A robot's base has a laser scanner on two opposite corners. This lid closes the covers round one scanner and comes off first when they are removed. 100 a year.

Datum: scanner's axis, on the steel top plate that carries it; x toward the robot's end, y toward its side.

- Scanner: 55 mm across at its foot, 50 mm above that. Its view begins 20 mm up and must stay free.
- Covers: they leave a corner open beyond x -40, y -33 and above z -11. Their top is at z = 3; the outer edges lie at about x 43 and y 37.
- Neck of the cabinet above: faces at x -24.5 and y -5, corner radius 25, from z 5.5 up. The lid must lift straight up past it. From z 46 up the cabinet overhangs the scanner, which is 33 mm high: the lid rises over the scanner, then comes away outward.
- Top plate: one M3 thread at x -29, y 21.
- Wiped daily; no load but a hand.

The lid continues the covers' double-curved corner, so its outside is simply their surface, 3 mm thick, with a 0.6 mm seam to the covers. Forming such a small piece would leave the corner thin. Printed in PA12, smoothed and painted, it keeps its wall and matches its neighbours.

It lies on the top plate and has a skirt down to z -10.7, which hides the plate's edge from the side.

The scanner passes a 56 mm hole, half a millimetre clear all round. The inner edge follows the neck's outline 0.3 mm outside it. Without that cut the lid would catch under the neck when lifted. Between hole and neck a web of 4.6 mm remains, enough for a piece that carries nothing.

One countersunk M3 screw holds it. The hole and the surrounding covers keep it from turning.

The part in FreeCAD (millimetres):

```python
"""Lidar lid."""

import math
import FreeCAD as App
import Part
from FreeCAD import Vector

CLEAR = {2.5: 2.9, 3: 3.4, 4: 4.5, 5: 5.5, 6: 6.6, 8: 9}
WALL = 3
SEAM = 0.6
TOP_Z = 197
BASE_CORNERS = (318, 178)
BASE_TOP = 200
BASE_SEAM_X = 266
BASE_PROFILE = [(27, BASE_TOP, 8), (48.5, 128)]  # out from the corner centres, height, radius
LIDAR_AT = (306, 185)
LIDAR_D = 55
LID_SCREW = (277, 206)
LID_Y, LID_Z = 152, 186  # the seams of the lid round a lidar
POD_PROFILE, POD_STRETCH = [(36, BASE_TOP, 5), (38, 150)], (16, 24)
NECK = (563, 360)
NECK_R = 25
UP = Vector(0, 0, 1)


def block(xs, ys, zs):
    return Part.makeBox(xs[1] - xs[0], ys[1] - ys[0], zs[1] - zs[0], Vector(xs[0], ys[0], zs[0]))


def both(v):
    return (-v, v)


def skin(profile, inset):
    """A cover's section in XZ from the axis out, less inset all over its outside."""
    (x, top, r), (foot, floor) = profile
    lean = math.atan2(foot - x, top - floor)
    x += inset * math.tan(lean) - inset / math.cos(lean)
    foot -= inset / math.cos(lean)
    top -= inset
    r -= inset
    centre = Vector(x - r * math.tan((math.pi / 2 - lean) / 2), 0, top - r)
    start, middle, end = [
        centre + Vector(r * math.cos(a), 0, r * math.sin(a))
        for a in (math.pi / 2, (math.pi / 2 + lean) / 2, lean)
    ]
    edges = [
        Part.LineSegment(Vector(0, 0, floor), Vector(0, 0, top)).toShape(),
        Part.LineSegment(Vector(0, 0, top), start).toShape(),
        Part.Arc(start, middle, end).toShape(),
        Part.LineSegment(end, Vector(foot, 0, floor)).toShape(),
        Part.LineSegment(Vector(foot, 0, floor), Vector(0, 0, floor)).toShape(),
    ]
    return Part.Face(Part.Wire(edges))


def pillow(section, a, b):
    """A section in XZ swept round the rectangle with corners at ±a, ±b."""
    box = section.BoundBox
    # the bounding box may carry a tolerance, the vertices do not
    heights = [v.Z for v in section.Vertexes]
    body = block(both(a), both(b), (min(heights), max(heights)))
    pieces = []
    for turn, (u, v) in enumerate([(a, b), (b, a)] * 2):
        corner = Vector(u, v, 0)
        side = section.translated(corner)
        for piece in (side.revolve(corner, UP, 90), side.extrude(Vector(0, -2 * v, 0))):
            pieces.append(piece.rotated(Vector(0, 0, 0), UP, 90 * turn))
    return body.multiFuse(pieces).removeSplitter()


def base_body(inset):
    """The top of the base, of which the lid is a part."""
    wall = pillow(skin(BASE_PROFILE, inset), *BASE_CORNERS)
    pod = pillow(skin(POD_PROFILE, inset), *(s / 2 for s in POD_STRETCH))
    pod.translate(Vector(LIDAR_AT[0] - POD_STRETCH[0] / 2, LIDAR_AT[1] - POD_STRETCH[1] / 2, 0))
    return wall.fuse(pod).removeSplitter()


def lid_box(gap):
    return (BASE_SEAM_X + gap, 370), (LID_Y + gap, 240), (LID_Z + gap, BASE_TOP + 1)


def make_lidar_lid():
    """It lifts off over the lidar, past the neck. Drawn in the robot's frame, from the floor under its middle: the brief's datum lies at (306, 185, 197)."""
    lid = base_body(0).common(block(*lid_box(SEAM / 2))).cut(base_body(WALL))

    neck = block(both(NECK[0] / 2 + 0.3), both(NECK[1] / 2 + 0.3), (LID_Z, BASE_TOP + 1))
    uprights = [e for e in neck.Edges if abs(e.Vertexes[0].Z - e.Vertexes[1].Z) > 1]
    lid = lid.cut(neck.makeFillet(NECK_R + 0.3, uprights))

    lid = lid.cut(Part.makeCylinder((LIDAR_D + 1) / 2, WALL + 2, Vector(*LIDAR_AT, TOP_Z - 1)))

    sink = (6.9 - CLEAR[3]) / 2
    lid = lid.cut(Part.makeCone(CLEAR[3] / 2, 6.9 / 2, sink, Vector(*LID_SCREW, BASE_TOP - sink)))
    lid = lid.cut(Part.makeCylinder(CLEAR[3] / 2, WALL + 1, Vector(*LID_SCREW, TOP_Z - 1)))
    return lid.removeSplitter()


result = make_lidar_lid()
Part.show(result)
```
